A round flange, 160 mm across and 14 mm thick, turns with the glass; its front face is 39 mm behind an upright slewing axis. Two of these parts, with their inner faces 15 mm above and below the flange's centre, hold a bearing boss, 56 mm in diameter, on that axis. They also hold a 20 mm pin for a cylinder's rod eye, 29 mm wide. The pin is 95 mm to the side of the axis and 89 mm behind it, so beyond the flange's edge. The cylinder pulls mostly sideways, away from the axis, with up to 17.5 kN on the pair; stalled against an obstacle, it can pull with 29 or push with 39. We need 120 a year, for use outdoors.

The pin lies behind the flange and the boss in front, so the part has to hook round the rim. One flat plate can do both jobs: 15 mm S690QL, laser-cut, with a round seat for the boss that is open to the front, a straight edge for the weld on the flange, and an arm to the pin. The inside of the hook is the danger. A sharp corner there would start at the end of the weld, so I cut a round throat, 40 mm across, that clears the rim and moves the bending into plain steel. The arm's weakest section, below the throat, is 40.6 mm deep. Half of 17.5 kN, 71 mm away, gives 620 Nm on 4,120 mm³, or 150 MPa, and the direct force adds 10; a stalled push of 39 kN brings the two to about 360, just past the 355 at which S355 yields. The throat's curve raises that about 1.4 times, to some 500 MPa at its edge, where S355 would take a set when the cylinder stalls. That is why the plate is S690QL, which yields at 690. Its welds need a low-hydrogen wire, and the preheat and heat input that the steel's maker gives, so that the plate neither cracks nor softens beside them. The throat's edge still needs a load test. The weld runs along about 130 mm. The pin hole is reamed through both webs after welding.

The model, in FreeCAD:

```python
"""Slew web, of S690QL: at the throat's edge S355 would yield when the cylinder stalls."""

import math
import FreeCAD as App
import Part
from FreeCAD import Vector


PIVOT_Y = 1365
TILT_AT = (1755, 178)
TILT_BOSS_D = 56
ACTUATOR_FRONT = 112
FLANGE_T = 14
SLEW_Y = -555
SLEW_ROD_AT = (95, -466)
WEB_T = 15
WEB_EYE_R, WEB_THROAT_AT, WEB_THROAT_D = 19, (68, -500), 40
WEB_PIN = (20, 60)


def eye(x, y, r):
    """A corner of an outline that is an arc about (x, y)."""
    return x, y, r, "eye"


def outline(*corners):
    """A face through its corners, counter-clockwise: (x, y) is sharp, (x, y, r) rounded, eye(...) an arc about a centre."""
    runs = []
    for a, b in zip(corners, corners[1:] + corners[:1]):
        ra, rb = (c[2] if len(c) == 4 else 0 for c in (a, b))
        start, end = Vector(a[0], a[1], 0), Vector(b[0], b[1], 0)
        way = end - start
        lean = (ra - rb) / way.Length
        way.normalize()
        out = Vector(way.y, -way.x, 0) * math.sqrt(1 - lean**2) + way * lean
        runs.append([start + out * ra, end + out * rb, out])
    turns = []
    for k, c in enumerate(corners):
        before, after = runs[k - 1], runs[k]
        if len(c) == 2:
            turns.append(None)
            continue
        r = c[2]
        if len(c) == 3:
            back = r * math.tan(before[2].getAngle(after[2]) / 2)
            before[1] = before[1] - Vector(-before[2].y, before[2].x, 0) * back
            after[0] = after[0] + Vector(-after[2].y, after[2].x, 0) * back
        centre = before[1] - before[2] * r
        middle = (before[2] + after[2]).normalize()
        turns.append(Part.Arc(before[1], centre + middle * r, after[0]).toShape())
    edges = []
    for turn, (a, b, _) in zip(turns, runs):
        if turn is not None:
            edges.append(turn)
        edges.append(Part.LineSegment(a, b).toShape())
    return Part.Face(Part.Wire(edges))


def rod(d, x, y, length):
    """An upright cylinder on z = 0."""
    return Part.makeCylinder(d / 2, length, Vector(x, y, 0))


TILT_Y = PIVOT_Y - TILT_AT[0]
FLANGE_FRONT = TILT_Y - ACTUATOR_FRONT - FLANGE_T

root, rod_at = FLANGE_FRONT - SLEW_Y, (SLEW_ROD_AT[0], SLEW_ROD_AT[1] - SLEW_Y)
corners = [(-74, root), (-74, root - 14, 8), (-30, -6), (54, -15, 30), (134, 15, 25), eye(*rod_at, WEB_EYE_R), (rod_at[0] - WEB_EYE_R, root)]
web = outline(*corners).extrude(Vector(0, 0, WEB_T))
web = web.cut(rod(WEB_PIN[0], *rod_at, WEB_T))
web = web.cut(rod(TILT_BOSS_D + 0.2, 0, 0, WEB_T))
web = web.cut(rod(WEB_THROAT_D, WEB_THROAT_AT[0], WEB_THROAT_AT[1] - SLEW_Y, WEB_T))

result = web
Part.show(result)
```
